- This plate carries the gear motor and one end of the drum in a drone's parcel winch.
- Datum: the drum's axis and the plate's inner face; x across, y up.
- Drum bearing: 21 mm outside, 5 mm wide, flush with the inner face, slid in at assembly.
- Gear motor, outside: pilot 22 x 2.5 mm, four M3 threads on a 28 mm circle at 45°. The drum's 42 mm flange turns 2.5 mm from the inner face.
- Deck above: underside at y = 25, M3 screws from above at x = -19.5 and 36.
- Level-wind screw: bush 8 x 4 mm at (29.6, 0).
- Guide rod: 4 mm, pressed in 6 mm deep at (37.5, -26).
- Tie bar: 5 mm spigot at (-18.5, -21.5), with a screw from outside.
- A switch barrel, 5 mm across, moves in and out at (9, -24).
- Loads: 46 N of line pull; motor torque 0.9 N m, peak 1.8.
- Total depth at most 12 mm. Keep it light; 2,000 a year.

Motor and drum share one shaft line, so their two seats must be concentric. I mill both in one aluminium plate; a casting would need the same bores machined, and 2,000 a year do not call for one.

The thickness is 9 mm: 5 for the bearing, 2.8 for the motor's pilot and a 1.2 mm shoulder between them, open to 19 mm. The bearing's seat is 21.01 mm, so it slides in without force on the balls. The motor's screws pass through from the inner face. Their 1.65 mm heads leave 0.85 mm to the turning flange.

The plate runs up to the deck and is tapped there in its top edge, 7 mm deep, so no angle brackets are needed. Guide rod and tie bar sit in accurate holes and line this plate up with the one at the drum's far end. The switch gets a 7 mm hole, 1 mm clear all round. Three 12 mm holes take out metal between the seats.

CAD program (build123d, mm):

```python
"""Motor plate. The origin lies on the drum's axis, 21 mm from the plate's inner face on the drum's side; z points from the motor to the drum."""

from math import cos, radians, sin
from build123d import *

PLATE = 2
CLEAR3 = 3.4
BEARING_W = 5
DRUM_BEARING_D = 21
DRUM_BEARING_SEAT = DRUM_BEARING_D + 0.01  # H7: this bearing is pressed on the drum, and slides into the motor plate
RAIL_Z = 450
CLAMP_BOSS = 13
DECK_Z = RAIL_Z - CLAMP_BOSS - PLATE
DRUM_Z = 410
MOTOR_FACE = -30
MOTOR_IN = -21
MOTOR_CIRCLE = 28
MOTOR_PILOT = 22
PILOT_SEAT = MOTOR_PILOT + 0.02  # H7
MODULE = 0.8
PINION_TEETH = 19
WHEEL_TEETH = 55
LAYER_Y = MODULE * (PINION_TEETH + WHEEL_TEETH) / 2
GUIDE_AT = (37.5, -26)
REED_AT = (9, -24)
REED_WAY = 7
GUIDE_DEEP = 6
LAYER_BUSH = (8, 4)
TIE_AT = (-18.5, -21.5)
TIE_SPIGOT = (5, 3)
WINCH_PLATE_Y = (-24, 42)
WINCH_PLATE_DEEP = 27
WINCH_SCREWS_Y = (-19.5, 36)
CUT = Mode.SUBTRACT


def polar(r, angle):
    return r * cos(radians(angle)), r * sin(radians(angle))


def outline(points, radius=0):
    area = sum(a[0] * b[1] - a[1] * b[0] for a, b in zip(points, [*points[1:], points[0]]))
    with BuildSketch() as sketch:
        Polygon(*(points if area > 0 else points[::-1]), align=None)
        if radius:
            fillet(sketch.vertices(), radius)
    return sketch.sketch


def discs(d, points=((0, 0),)):
    with BuildSketch() as sketch:
        with Locations(*points):
            Circle(d / 2)
    return sketch.sketch


def pad(sketch, start, end, plane=Plane.XY, draft=0, mode=Mode.ADD):
    """Extrudes a sketch between two levels over a plane; with draft it narrows toward the end."""
    pull = (0, 0, 1 if end > start else -1)
    with BuildPart() as feature:
        extrude(sketch, abs(end - start), dir=pull)
    solids = feature.solids()
    if draft:
        solids = [s.draft([f for f in s.faces() if abs(f.normal_at().Z) < 0.5], Plane((0, 0, 0), z_dir=pull), draft) for s in solids]
    add([plane.offset(start) * s for s in solids], mode=mode)


def holes(d, points, start, end, plane=Plane.XY):
    pad(discs(d, points), start, end, plane, mode=CUT)


def turned(profile, plane=Plane.XY, mode=Mode.ADD):
    """Revolves (diameter, height) points about the plane's normal."""
    revolve(plane * (Plane.XZ * outline([(d / 2, z) for d, z in profile])), Axis(plane.origin, plane.z_dir), mode=mode)


def winch_plate_outline():
    (near, far), top, foot = WINCH_PLATE_Y, DECK_Z - DRUM_Z, GUIDE_AT[1] - 4.5
    return outline([(near, top), (near, -WINCH_PLATE_DEEP), (far, foot), (far, top)], 1.5)


def winch_plate(inside, outside, seat, lightening):
    """What both plates share; the tie bar and the guide rod dowel them to each other."""
    inward = 1 if outside > inside else -1
    pad(winch_plate_outline(), inside, outside)
    turned([(0, inside), (seat + 0.8, inside), (seat, inside + 0.4 * inward), (seat, inside + BEARING_W * inward), (0, inside + BEARING_W * inward)], mode=CUT)
    holes(LAYER_BUSH[0], [(LAYER_Y, 0)], inside, inside + LAYER_BUSH[1] * inward)
    holes(TIE_SPIGOT[0], [TIE_AT, (LAYER_Y, 0)], inside, outside)
    holes(LIGHTENING_D, lightening, inside, outside)
    holes(3, [(y, (inside + outside) / 2) for y in WINCH_SCREWS_Y], DRUM_Z - DECK_Z, DRUM_Z - DECK_Z + 7, Plane.XZ)


GEARBOX_SPOTS = [polar(MOTOR_CIRCLE / 2, 45 + 90 * k) for k in range(4)]
LIGHTENING_D = 12
MOTOR_PLATE_HOLES = [(26, 16), (21, -19), (33.5, -13)]
DRUM_START = MOTOR_IN - BEARING_W

with BuildPart() as plate:
    winch_plate(MOTOR_IN, MOTOR_FACE, DRUM_BEARING_SEAT, MOTOR_PLATE_HOLES)
    turned([(0, MOTOR_FACE), (PILOT_SEAT + 0.8, MOTOR_FACE), (PILOT_SEAT, MOTOR_FACE + 0.4), (PILOT_SEAT, MOTOR_FACE + 2.8), (19, MOTOR_FACE + 2.8), (19, DRUM_START), (0, DRUM_START)], mode=CUT)
    holes(CLEAR3, GEARBOX_SPOTS, MOTOR_FACE, MOTOR_IN)
    holes(4, [GUIDE_AT], MOTOR_IN - GUIDE_DEEP, MOTOR_IN)
    holes(3.8, [GUIDE_AT], MOTOR_IN - GUIDE_DEEP - 0.6, MOTOR_IN)
    holes(REED_WAY, [REED_AT], MOTOR_FACE, MOTOR_IN)

result = plate.part
```
